The lifting boom of a glazing machine hinges on a 38.1 mm pin, and this plate joins the right side of the boom's tube to that pin. Take the pin as datum. The tube is 133 mm wide and 197 mm high; it starts 70 mm ahead, with its axis 115 mm above. A ring 110 mm across and 9.5 mm thick will back the pin hole on the outside. A hose reel of 156 mm diameter turns just inside the plate, centred 40 mm behind and 132 mm above the pin, and should be shielded from knocks. With the lift cylinders at relief pressure the pin pushes on this plate with about 55 kN, toward the boom's rear. The machine works outdoors, and 150 plates are needed a year.

The load runs from a hole below the tube into the tube's side, so a flat plate on that side is the direct path. It is S355, 12.7 mm thick, laser-cut and welded on. It laps the tube for 330 mm, because the pin sits 115 mm off the tube's axis and turns the push into 55 × 0.115 = 6.3 kN m at the weld.

The hole is 38.4 mm. With the backing ring the pin bears on 22.2 mm of steel: 55,000 / (38.1 × 22.2) = 65 MPa. Behind the hole, where the pin pushes, there is about 109 mm of plate.

Strength wouldn't need that much. The rear edge is carried back to 130 mm behind the pin, and the top up to the reel's rim, so that the plate covers the reel. The lower edge sweeps up to the tube in a 180 mm radius.

CAD program (build123d, mm):

```python
"""Heel plate. The origin lies on the tube's axis, 115 above the pin; X points ahead, Y up and Z outward from the tube."""

import math
from build123d import *

T13 = 12.7
PIN_L = 38.1
CUT_PLAY = 0.3
AXIS_OVER_PIVOT = 115


def outline(corners, radius=0, mode=Mode.ADD):
    """Draws an outline anticlockwise through corners (x, y), rounded by radius, and round circles (x, y, r); a negative r is a bay."""
    spots = [(Vector(c[0], c[1]), c[2] if len(c) > 2 else 0) for c in corners]
    runs = []
    for (a, ra), (b, rb) in zip(spots, spots[1:] + spots[:1]):
        out = (b - a).normalized().rotate(Axis.Z, -math.degrees(math.acos((ra - rb) / (b - a).length)))
        runs.append((a + out * ra, b + out * rb))
    edges = []
    for (start, end), (following, _) in zip(runs, runs[1:] + runs[:1]):
        edges.append(Edge.make_line(start, end))
        if (following - end).length > 1e-6:
            edges.append(Edge.make_tangent_arc(end, (end - start).normalized(), following))
    face = Face(Wire(edges))
    sharp = [v for v in face.vertices() if any(r == 0 and (Vector(v) - p).length < 1e-6 for p, r in spots)]
    face = face.fillet_2d(radius, sharp) if radius and sharp else face
    add(face if face.normal_at().Z > 0 else -face, mode=mode)


def holes(diameter, spots):
    with Locations(*[tuple(spot) for spot in spots]):
        Circle(diameter / 2, mode=Mode.SUBTRACT)


BOOM_PIVOT = (0, -AXIS_OVER_PIVOT)

with BuildPart() as heel:
    with BuildSketch():
        outline([(-70, 35, 60), (-30, -95, 100), (50, -140, 62), (290, -260, -180), (385, -50, 15), (385, 60, 15), (60, 75, 20)])
        holes(PIN_L + CUT_PLAY, [BOOM_PIVOT])
    extrude(amount=T13)

result = heel.part
```
